The vibrator under a treatment bed is driven by an electric motor, 80 mm across, 175 mm long and 4 kg, which this part hangs from a steel base plate. The motor's axis is level and lies 79 mm under the base plate, which has two countersunk holes for M6 screws 19 mm either side of it; the motor's face has a 25 mm centring rim and four M5 threads on a 60 mm circle, and a coupling on its shaft begins 18 mm in front of that face. It turns at up to 1,900 rpm with 2 N·m at peak, the bed tilts up to 35°, and 120 are wanted yearly.

What matters is that the motor lines up with the shaft it drives. The 25 mm bore is reamed to take the motor's centring rim, so the four 5.5 mm screw holes need not locate anything. That only centres the motor in the plate: its height and its squareness to the shaft come from the top edge, which bears on the base. A laser-cut edge will not do there, as 0.2 mm out of square over the 15 mm would tilt the motor by 0.8°. So the blank is cut 1 mm taller, and the top edge is milled square to the faces, 79 ± 0.05 mm from the bore's middle.

The blank is laser cut from 15 mm aluminium 6061: a round of 82 mm, just over the motor's diameter, under a shank of the same width that reaches up to the base. The thickness fits the 18 mm before the coupling. It also leaves 4.5 mm beside each M6 thread in the top edge, so the plate hangs without a bracket or a weld.

The motor's 40 N act 95 mm from the plate's middle. Over half the plate's thickness, that pulls each M6 screw with about 250 N, which is little. The edge threads are 15 mm deep because they are in aluminium.

The part in build123d (millimetres):

```python
"""Lumbar motor plate, drawn lying flat: z is the motor's axis, the motor's face bears on z = 0, and y points up to the base plate, at y = 79."""

from collections import namedtuple
from math import cos, radians, sin
from build123d import *

BAR_T = 12
LEDGE_T = 7
DECK_Z = 798
BAR_Z = DECK_Z - LEDGE_T - BAR_T
SHAFT_Z = 700
BLOCK_T = 15
THREAD_PITCH = {3: 0.5, 4: 0.7, 5: 0.8, 6: 1, 8: 1.25, 10: 1.5, 16: 2}
CLEARANCE = {3: 3.4, 4: 4.5, 5: 5.5, 6: 6.6, 8: 9, 10: 11, 16: 17.5}
SINK = 2.24
Y = Vector(0, 1, 0)
Z = Vector(0, 0, 1)
HIGH = (Align.CENTER, Align.CENTER, Align.MAX)
Bore = namedtuple("Bore", "kind at way d depth blind sink", defaults=(False, 0))


def clear(m, start, way, depth, sunk=False):
    """A clearance hole for an M m screw, countersunk for ISO 10642 if sunk."""
    return Bore("clear", Vector(start), way, CLEARANCE[m], depth, False, SINK * m * sunk)


def tapped(m, start, way, depth, blind=False):
    return Bore("tap", Vector(start), way, m, depth, blind)


def reamed(d, start, way, depth):
    return Bore("ream", Vector(start), way, d, depth)


def core_of(bore):
    """The drill under a hole, and how deep its full diameter goes."""
    if bore.kind != "tap":
        return bore.d, bore.depth
    pitch = THREAD_PITCH[bore.d]
    return round(bore.d - pitch + 0.01, 1), bore.depth + 3 * pitch * bore.blind


def drill(bores):
    """Cuts a piece's holes, with their countersinks and drill points, from the part being built."""
    for bore in bores:
        core, depth = core_of(bore)
        with Locations(Plane(bore.at, z_dir=-bore.way)):
            Cylinder(bore.d / 2, bore.depth, align=HIGH, mode=Mode.SUBTRACT)
            if bore.sink:
                Cone(bore.d / 2, bore.sink / 2, (bore.sink - bore.d) / 2, align=HIGH, mode=Mode.SUBTRACT)
            if bore.blind:
                Cylinder(core / 2, depth, align=HIGH, mode=Mode.SUBTRACT)
                with Locations((0, 0, -depth)):
                    Cone(0, core / 2, 0.3 * core, align=HIGH, mode=Mode.SUBTRACT)


def circle_of(diameter, count, first=45):
    return [(diameter / 2 * cos(radians(first + k * 360 / count)), diameter / 2 * sin(radians(first + k * 360 / count))) for k in range(count)]


SHAFT_DROP = BAR_Z - SHAFT_Z
HANG_XS = (-19, 19)
MOTOR_PCD = 60


def hanging(radius, height):
    """A sketch: a boss round the origin, under a shank of its own width."""
    with BuildSketch() as sketch:
        Circle(radius)
        Rectangle(2 * radius, height, align=(Align.CENTER, Align.MIN))
    return sketch.sketch


def hung(height):
    return [tapped(6, (x, height, BLOCK_T / 2), -Y, 15, True) for x in HANG_XS]


MOTOR_PLATE = [*hung(SHAFT_DROP), *(clear(5, (x, y, BLOCK_T), -Z, BLOCK_T) for x, y in circle_of(MOTOR_PCD, 4)), reamed(25, (0, 0, BLOCK_T), -Z, BLOCK_T)]

with BuildPart() as plate:
    extrude(hanging(41, SHAFT_DROP), BLOCK_T)
    drill(MOTOR_PLATE)

result = plate.part
```
